A strain wave reducer needs the turning half of its output bearing, 5,000 a year. Heights are measured forward from a thin steel diaphragm behind the ring, which flexes and must not be touched.

Requirements:
- Run on 44 crossed rollers, 6 × 5.8 mm, on an 85 mm circle at height 6.7, with 0.003 mm of preload. The outer ring's bore is 86 mm.
- Pass around a fixed tube 60.8 mm across, which flexes by about 0.2 mm.
- Carry a toothed ring that seats at height 20.7. Its spigot is 68 js5, 4 mm long, with an O-ring.
- Take sixteen M4 bolts on a 77 mm circle and four M4 screws on 75.5 mm, midway between bolts. The screws reach 5.9 mm in.
- Give an 85 mm lip seal a running surface at height 14.4.
- Transmit 279 N m and a tilting moment of 232 N m, which adds 0.75 kN to a bolt.
- Work in grease, −20 to 80 °C.

The ring has two running surfaces, one for rollers and one for a seal lip, and twenty threads between them and the bore. 100Cr6 serves all of it: forged, turned, drilled and tapped soft, then hardened only on the raceway and seal land, and ground.

The ring is 19.7 mm long, which leaves the diaphragm 1 mm to flex in. Its 66 mm bore clears the tube by 2.6 mm at rest.

At the front the bore steps to 68 H5 for the spigot. The step is 6 mm deep, so the 4 mm spigot never bottoms and the toothed ring seats on the face. A 30° lead-in lets the O-ring enter uncut.

The seal land is 85 mm across and 9 mm long, with a 30° lead-in for the lip. The shoulders beside the raceway are 84 mm, 1 mm clear of the outer ring. Threads are 8 mm deep, and their drill points end above the raceway.

The model, in CadQuery:

```python
"""Inner ring. z = 0 is the face toward the diaphragm. The oil seal runs on the land ahead of the raceway."""

import math
import cadquery as cq

LEAD_IN = 0.5  # chamfers at the ends that go in first
LIP_LEAD, RING_LEAD, LEAD_ANGLE = 0.8, 0.4, 30  # lead-ins for the seal's lip, and for its case or an O-ring
MOUTH = 0.2
DRILL_POINT = 140
PITCH = {3: 0.5, 4: 0.7}  # metric coarse threads
BOLT = 4
SPLINE_PCD, SPLINE_HOLES = 77, 16
RIM_T = 3.3
PILOT_H = 1.5
DIAPHRAGM_Z = RIM_T + PILOT_H  # its front face
INNER_W = 19.7
ROLLER_PCD = 85
ROLLER_D = 6
ROLLER_PRELOAD = 0.003  # across a roller: each pair of rings is gauged, and gets the grade of roller that gives it
RING_GAP = 1  # between the rings' shoulders
INNER_D = ROLLER_PCD - RING_GAP
INNER_BORE = 66
LAND_D, LAND_L = 85, 9  # the oil seal runs on it, hardened and ground
VEE = (ROLLER_D - ROLLER_PRELOAD) / math.sqrt(2)  # from the rollers' centre to the point of each 90 degree raceway
RELIEF_W, RELIEF_DEPTH = 1, 0.2  # run-out for the wheel at that point
STEP_D, STEP_DEPTH = 68, 6  # H5/js5, a push fit that centres the circular spline
INNER_THREAD_L = 8
SPLINE_SCREW = 4
SPLINE_SCREWS = 4
SPLINE_SCREW_PCD, SPLINE_SCREW_AT = 75.5, -180 / SPLINE_HOLES  # midway between two holes
RACE_Z = 11.5
INNER_Z = DIAPHRAGM_Z + 1  # the diaphragm flexes in this gap
INNER_RACE_Z = RACE_Z - INNER_Z


def seal_lead(radius, z, size):
    """Both corners of a seal's lead-in at the front end of a round face, the one on the end face first. size: + in a bore, - outside."""
    return [(radius + size, z), (radius, z - abs(size) / math.tan(math.radians(LEAD_ANGLE)))]


def raceway(side, z):
    """A 90 degree groove with its relief, as (radius, z) from the rear shoulder to the front one. side: 1 outer ring, -1 inner ring."""
    half = [(RING_GAP / 2, VEE - RING_GAP / 2), (VEE - RELIEF_W / 2, RELIEF_W / 2), (VEE + RELIEF_DEPTH, RELIEF_W / 2)]
    return [(ROLLER_PCD / 2 + side * out, z + way * along) for way in (-1, 1) for out, along in half[::-way]]


def drill_depth(size, thread_l):
    return thread_l + 2 * PITCH[size]


def blind_hole(size, depth, drill_d, drilled):
    """The room of a tapped or reamed hole, down from z = 0, with its countersink and the drill's point."""
    point = drill_d / 2 / math.tan(math.radians(DRILL_POINT / 2))
    return (
        cq.Workplane("XZ")
        .polyline([(0, 0), (0, -drilled - point), (drill_d / 2, -drilled), (drill_d / 2, -depth), (size / 2, -depth),
                   (size / 2, -MOUTH), (size / 2 + MOUTH, 0)])
        .close()
        .revolve(360, (0, 0, 0), (0, 1, 0))
    )


def tapped_hole(size, thread_l):
    return blind_hole(size, thread_l, size - PITCH[size], drill_depth(size, thread_l))


def hole_circle(hole, pcd, count, start_angle=0):
    """Copies of a hole's room around the ring's front face."""
    return (
        cq.Workplane("XY", origin=(0, 0, INNER_W))
        .polarArray(pcd / 2, start_angle, 360, count)
        .eachpoint(lambda loc: hole.val().moved(loc), useLocalCoordinates=True)
    )


bore, outside, land, step_floor = INNER_BORE / 2, INNER_D / 2, LAND_D / 2, INNER_W - STEP_DEPTH
section = [
    (bore, LEAD_IN), (bore + LEAD_IN, 0), (outside - LEAD_IN, 0), (outside, LEAD_IN),
    *raceway(-1, INNER_RACE_Z), (outside, INNER_W - LAND_L - land + outside), (land, INNER_W - LAND_L),
    *reversed(seal_lead(land, INNER_W, -LIP_LEAD)),
    *seal_lead(STEP_D / 2, INNER_W, RING_LEAD), (STEP_D / 2, step_floor), (bore, step_floor),
]
ring = (
    cq.Workplane("XZ")
    .polyline(section)
    .close()
    .revolve(360, (0, 0, 0), (0, 1, 0))
    .cut(hole_circle(tapped_hole(BOLT, INNER_THREAD_L), SPLINE_PCD, SPLINE_HOLES))
    .cut(hole_circle(tapped_hole(SPLINE_SCREW, INNER_THREAD_L), SPLINE_SCREW_PCD, SPLINE_SCREWS, SPLINE_SCREW_AT))
)

result = ring
```
